Design the plate on which a 1.6 kg robot stands, for left and right feet, 40,000 a year; at times one foot carries everything, and the ankle can stall at 0.73 N m. The ankle's roll servo lies across the foot, its axis fore and aft and 15.5 mm above the floor. Its case reaches 10 mm inward and 30 mm outward of the axis, is 37 mm long fore and aft, and has M2 threads in both end faces, 8 mm above the floor, at 7.5 inward and 27.5 outward; 10 mm hubs turn on the axis. A plastic cover, 62 mm wide inside and centred 6 mm outward of the axis, is held by 2 mm screws from below, on its centre line, 39 mm ahead of and behind the servo's middle. Their heads, 1.7 mm high, must not touch the floor.

Standing on one foot calls for the widest flat that the cover allows. The plate is 60 mm over its side flanges and 97 mm long, in 1 mm 5052-H32 from a progressive die. The flanges are 6 mm high and keep it from curling.

The servo's threads are in its end faces, so it needs an upright wall at each. Two tabs bend up out of a window under it, 37.2 mm apart, and the servo slides between them with 0.1 mm play a side. Two screws through each tab hold it, and a notch clears each turning hub.

At the cover's screws the sheet is pressed up into dimples 2.2 mm high. The heads sit inside, 0.5 mm off the floor.

Everything is symmetrical fore and aft. Turned round, the left sole is the right one, so both feet share one die.

CAD program (build123d, mm):

```python
"""Sole."""

import math
from functools import cache
from build123d import *

T = 1  # the sheet
BEND_R = 1
BEND = BEND_R + T  # what a square bend takes off an outside size
CORNER_R = 1.5
CLEAR = 2.2  # for 2 mm screws
FORK_PLAY = 0.1
NEAR = -10
FAR = 30
CASE = 18.5  # its faces, from the middle
CASE_FORK = CASE + FORK_PLAY  # the inside of a fork over the case
NEAR_HOLES = [(-7.5, -7.5), (-7.5, 7.5)]
FAR_HOLES = [(27.5, -7.5), (27.5, 7.5)]
CORNER_HOLES = NEAR_HOLES + FAR_HOLES
HUB_D = 10
HUB_HOLE = HUB_D + 1
LEG_IN = (NEAR + FAR) / 2  # the middle of the servo's case, outward of the roll axis
ANKLE_H, FOOT_X = 15.5, 6
SOLE_W, SOLE_SIDE, SOLE_L, SOLE_LIP, TOE_W = 60, 76, 97, 6, 26
FOOT_SCREW_Y = 39
DIMPLE_D = 6
DIMPLE_H = 2.2
ON_FACE = (Align.CENTER, Align.CENTER, Align.MIN)


def fold(wall, start, end, angle=90):
    """Adds the bend along an edge of a wall, whose metal lies left of start to end; returns the plane of the next wall."""
    a, b = wall.from_local_coords(start), wall.from_local_coords(end)
    edge = Plane((a + b) / 2, x_dir=a - b, z_dir=wall.z_dir)
    lift, half = (T + BEND_R if angle > 0 else -BEND_R), (b - a).length / 2
    section = Face(Wire.make_polygon([edge.from_local_coords((x, 0, z)) for x, z in ((-half, 0), (half, 0), (half, T), (-half, T))]))
    revolve(section, Axis(edge.from_local_coords((0, 0, lift)), edge.x_dir * math.copysign(1, angle)), abs(angle))
    return Plane(edge.location * Pos(0, 0, lift) * Rot(angle, 0, 0) * Pos(0, 0, -lift))


def tab(width, height, radius=CORNER_R):
    """A flange's outline, standing on the x axis, with its free corners rounded."""
    with BuildSketch() as outline:
        Rectangle(width, height, align=(Align.CENTER, Align.MIN))
        if radius:
            fillet(outline.vertices().group_by(Axis.Y)[-1], radius)
    return outline.sketch


def lip(wall, start, end, height, angle=90, radius=CORNER_R):
    """Adds a plain flange of that outside height; returns its plane."""
    flange = fold(wall, start, end, angle)
    extrude(flange * tab(math.dist(start, end), height - BEND, radius), T)
    return flange


def toe_plan(width, side, length):
    """A foot's outline about its middle: pointed alike at toe and heel."""
    return [(s * x, s * y) for s in (1, -1) for x, y in ((width / 2, -side / 2), (width / 2, side / 2), (TOE_W / 2, length / 2), (-TOE_W / 2, length / 2))]


SOLE_SCREWS = [(x, y) for x, y in CORNER_HOLES if y < 0]
FOOT_SCREWS = [(FOOT_X, -FOOT_SCREW_Y), (FOOT_X, FOOT_SCREW_Y)]


@cache
def make_sole():
    wide, root, high = SOLE_W / 2 - BEND, CASE_FORK + BEND, ANKLE_H + NEAR_HOLES[0][1] + 2.5
    with BuildPart() as sole:
        with BuildSketch():
            with Locations((FOOT_X, 0)):
                Polygon(toe_plan(2 * wide, SOLE_SIDE, SOLE_L), align=None)
            with Locations((LEG_IN, 0)):
                Rectangle(FAR - NEAR + 2, 2 * root, mode=Mode.SUBTRACT)
        extrude(amount=T)
        for s in (-1, 1):
            lip(Plane.XY, (FOOT_X + s * wide, -s * SOLE_SIDE / 2), (FOOT_X + s * wide, s * SOLE_SIDE / 2), SOLE_LIP)
            lip(Plane.XY, *[(NEAR, s * root), (FAR, s * root)][::s], high)
        with BuildSketch(Plane.XZ.shift_origin((0, 0, ANKLE_H))):
            Circle(HUB_HOLE / 2 + 0.5)
            with Locations(SOLE_SCREWS):
                Circle(CLEAR / 2)
        extrude(amount=root, both=True, mode=Mode.SUBTRACT)
        for z, mode in ((T, Mode.ADD), (0, Mode.SUBTRACT)):  # dimples keep the screw heads off the floor
            with Locations([(x, y, z) for x, y in FOOT_SCREWS]):
                Cone(DIMPLE_D / 2 + DIMPLE_H, DIMPLE_D / 2, DIMPLE_H, align=ON_FACE, mode=mode)
        with Locations(FOOT_SCREWS):
            Hole(CLEAR / 2)
    return sole.part


result = make_sole()
```
